- Runner under one landing leg of a drone that weighs up to 11 kg.
- At mid-length it is glued into the leg's foot, which has a bore 42 mm long, 16.06 mm across in the middle and widening to 16.43 mm at each mouth.
- A soft cushion is pushed over each end. Its bore is 15.4 mm and its closed end is 4 mm thick. The cushions' outer faces must be 460 mm apart.
- On rough ground only the cushions may touch, 16 mm in from those faces. A landing at twice the craft's weight puts 54 N on each.
- Wet grass and gravel, −10 to 40 °C.
- 4,000 a year.

The foot's bore sets the outside at 16 mm, and the two cushion ends leave 460 − 8 = 452 mm of length. Only the material and the wall are mine to choose.

The tube bends most where it leaves the foot. There, 54 N acts 193 mm away, which is 10.4 N m. With a 1 mm wall that is 63 MPa, too near the strength of a phenolic tube for something that lands on gravel. A 2 mm wall brings it to 38 MPa.

Phenolic laminate is light, and the glue holds on it well. The tube is sawn to length and has no holes: glue holds the foot, and the cushions grip by their own stretch.

The model, in build123d:

```python
"""Skid tube."""

from math import radians, tan
from build123d import *

UP = (Align.CENTER, Align.CENTER, Align.MIN)
CUT = Mode.SUBTRACT


def slope(angle):
    return tan(radians(angle))


PITCH = {2.5: 0.45, 3: 0.5, 4: 0.7, 6: 1, 8: 1.25}
COUNTERSINK_M3 = 6.72
SKID_L = 460
SKID_D = 16
SKID_WALL = 2
CUSHION_END = 4
SKID_TUBE_L = SKID_L - 2 * CUSHION_END


def bore(holes):
    """Cuts the holes out of the piece that is being built."""
    for h in holes:
        with Locations(Plane(h["at"], z_dir=h["along"])):
            Cylinder(h["d"] / 2, h["depth"], align=UP, mode=CUT)
            if h["kind"] == "sunk":
                Cone(COUNTERSINK_M3 / 2, 0, COUNTERSINK_M3 / 2, align=UP, mode=CUT)
            if h["kind"] == "blind":
                core, deep = (h["d"] - PITCH[h["d"]]) / 2, h["depth"] + 3 * PITCH[h["d"]]
                Cylinder(core, deep, align=UP, mode=CUT)
                with Locations((0, 0, deep)):
                    Cone(core, 0, core * slope(31), align=UP, mode=CUT)


d = SKID_D
length = SKID_TUBE_L
holes = ()
wall = SKID_WALL

with BuildPart() as part:
    with BuildSketch():
        Circle(d / 2)
        Circle(d / 2 - wall, mode=CUT)
    extrude(amount=length)
    bore(holes)

result = part.part
```
